- Covers the screws where a robot's forearm parts join, and keeps dust out of the joint line.
- Seat: a round step 67 mm across and 7.4 mm wide, between two painted faces 70 mm across.
- Under it: ten M3 screw heads in notches, their tops 0.2 mm below the step.
- It may stand up to 1 mm proud of the arm.
- A fitter must get it off and on again by hand, without opening the arm, to reach the screws.
- It turns with the arm and carries no load. Indoors, 10 to 35 °C.
- Four per robot, 120 a year.

It has to stretch over a 70 mm arm and then grip a 67 mm step, so it is a plain rubber band. EPDM ages well indoors.

The bore is 65.6 mm. On its seat the ring is stretched by 67 / 65.6, about 2%, which keeps it in place without adhesive. To roll it over the arm it stretches by 7%, easy by hand.

The wall is 2.2 mm, so it stands a little proud of the 1.5 mm deep step. A fingertip can then roll it out. It is 7.4 mm wide and fills the step from face to face, and it bridges the notches, since the screw heads lie below the seat.

A plain tube section can be cut straight from extruded hose, so no mould is needed.

The model, in CadQuery:

```python
"""Forearm ring."""

import cadquery as cq

LAND = (-3.7, 3.7)  # the step that a rubber band lies on
BAND, BAND_STRETCH = 1.5, 0.022  # depth of that step; share by which a band is smaller than it

r = 35
band_wall = round(BAND + BAND_STRETCH * (r - BAND), 1)
bore = r - band_wall

result = (
    cq.Workplane("XY")
    .workplane(offset=LAND[0])
    .circle(r)
    .circle(bore)
    .extrude(LAND[1] - LAND[0])
)
```
